At each end of a survey catamaran, two members form a V that holds a positioning antenna well clear of the deck. We need one design for all of them, 320 a year.

1. Root: on the vertical face of an aluminium crossbeam 50 mm high. The member's axis meets that face 287 mm from the boat's centreline. There the face has an 8 mm hole, 25 mm below the beam's top, which vents the member into the beam while its ends are welded shut.
2. Tip: on an aluminium end plate parallel to the beam's face and 434 mm from it, with the axis 36 mm from the centreline.
3. Its top is flush with the beam's top, and an antenna plate is fixed to its inner side near the tip, and a gusset to the same side at the root.
4. People grab the tip of the V with 250 N, up or down, shared by its two members.
5. The antenna should not move visibly under that load.
6. Salt spray.

From root to tip the axis moves 251 mm inward over 434 mm, so the member lies at 30 degrees and is 501 mm long. Each carries 125 N at its tip, or 63 N m at the root if I ignore help from its partner.

I choose 45 x 45 x 2 mm aluminium box, 6063-T6, with 3 mm outside corners. It is sawn and welded to the beam. The stress is 63,000/4,570 = 14 MPa, and the tip sinks about 0.7 mm, which settles the stiffness.

With its top flush, a 45 mm section ends 5 mm above the beam's lower edge. That leaves a strip of flat face for the weld underneath.

Both ends are cut at 30 degrees and parallel to each other. One saw setting does both, and the piece turned over serves the other side of the V.

The part in CadQuery (millimetres):

```python
"""Arm."""

from math import cos, radians, tan
import cadquery as cq


def cosd(a):
    return cos(radians(a))


def tand(a):
    return tan(radians(a))


TUBE_WALL = 2
ARM = 45
ARM_R = 3
ARM_ANGLE = 30
ARM_RUN = 434

length = ARM_RUN / cosd(ARM_ANGLE)  # along the axis, between the mitres


def bar(size, r):
    """A square bar along x with rounded corners, overlong at both ends."""
    return (
        cq.Workplane("YZ", origin=(-ARM, 0, 0))
        .rect(size, size)
        .extrude(length + 2 * ARM)
        .edges("|X")
        .fillet(r)
    )


tube = bar(ARM, ARM_R).cut(bar(ARM - 2 * TUBE_WALL, ARM_R - TUBE_WALL))

# both ends are cut to the same mitre
skew = ARM * tand(ARM_ANGLE)
between_cuts = (
    cq.Workplane("XY")
    .polyline([(-skew, -ARM), (length - skew, -ARM), (length + skew, ARM), (skew, ARM)])
    .close()
    .extrude(ARM, both=True)
)

result = tube.intersect(between_cuts)
```
